Background: a satellite antenna stands on a short mast above a drone's hollow beam. The foot joins mast and beam. The drone works on live power lines, so all metal must make electrical contact.

Requirements, from the mast's axis at the beam's top face (x along the beam, outward; z up):

- Beam: 12.7 mm wide, 25.4 mm high, with a 3.4 mm cross hole at x = 7, z = −11.
- Mast: tube of 9.525 mm outside, standing upright with its end at z = 0.
- The antenna's cable comes down the mast, passes through the beam's top and turns toward −x inside.
- The antenna and its guard weigh under 0.2 kg; a hard landing puts 6 N sideways on them, 110 mm up.
- The antenna must come off with hand tools.
- 40 a year.

A saddle over the beam resists tipping without a weld on the beam. I mill it from a 6061 block, 26 × 20 × 26 mm.

Its slot is 12.8 mm wide and leaves two cheeks of 3.6 mm that reach 18 mm down the beam's sides. The sideways moment is 6 × 110 = 660 N mm, which such cheeks carry easily.

The top is 8 mm thick and bored 9.6 mm right through. The mast is bonded there with conductive epoxy, and its cable has a free way down.

One M3 screw crosses the beam through a clearance hole in one cheek and threads into the other. It sits on the outward side, away from the cable's turn. Taking it out frees the whole antenna, apart from its cable. The upright edges have 2 mm radii, and tumbling takes off the remaining burrs.

The part in build123d (millimetres):

```python
"""Mast foot."""

from math import radians, sin, tan
from build123d import *

INCH = 25.4
CLEAR = {2.5: 2.9, 3: 3.4, 4: 4.5, 5: 5.5}
BEAM_W = INCH / 2
MAST_BOLT = (7, -11)
MAST_FOOT = 10
Y = Vector(0, 1, 0)
Z = Vector(0, 0, 1)
DOWN = (Align.CENTER, Align.CENTER, Align.MAX)
CUT = Mode.SUBTRACT


def at(point, z=Z, x=None):
    """A place at the point, with its own z, and x if that matters."""
    return Location(Plane(origin=point, z_dir=z, x_dir=x))


def outline(corners):
    """A face through corners (x, y) or (x, y, radius)."""
    runs = []
    for before, corner, after in zip([corners[-1], *corners], corners, [*corners[1:], corners[0]]):
        p = Vector(corner[:2])
        if len(corner) == 2:
            runs.append([p])
            continue
        a, b = (Vector(before[:2]) - p).normalized(), (Vector(after[:2]) - p).normalized()
        r, half = corner[2], radians(a.get_angle(b)) / 2
        runs.append([p + a * (r / tan(half)), p + (a + b).normalized() * (r / sin(half) - r), p + b * (r / tan(half))])
    edges = []
    for run, following in zip(runs, [*runs[1:], runs[0]]):
        if len(run) == 3:
            edges.append(Edge.make_three_point_arc(*run))
        if (run[-1] - following[0]).length > 1e-6:
            edges.append(Edge.make_line(run[-1], following[0]))
    return Face(Wire(edges))


def prism(corners, start, end, plane=Plane.XY, mode=Mode.ADD):
    """Extrudes an outline on the plane from start to end."""
    extrude(plane.offset(start) * outline(corners), end - start, dir=plane.z_dir, mode=mode)


def slab(xs, ys, zs, r=0, mode=Mode.ADD):
    (x0, x1), (y0, y1) = sorted(xs), sorted(ys)
    prism([(x, y, r) if r else (x, y) for x, y in ((x0, y0), (x1, y0), (x1, y1), (x0, y1))], *sorted(zs), mode=mode)


def hole(d, depth, *places):
    """Holes that go in against each place's z."""
    with Locations(*places):
        Cylinder(d / 2, depth, align=DOWN, mode=CUT)


with BuildPart() as p:
    slab((-13, 13), (-MAST_FOOT, MAST_FOOT), (-18, 8), 2)
    slab((-14, 14), (-BEAM_W / 2 - 0.05, BEAM_W / 2 + 0.05), (-18, 0), mode=CUT)
    hole(9.6, 8, (0, 0, 8))
    hole(CLEAR[3], 5, at((MAST_BOLT[0], -MAST_FOOT, MAST_BOLT[1]), -Y))
    hole(3, 5, at((MAST_BOLT[0], MAST_FOOT, MAST_BOLT[1]), Y))

result = p.part
```
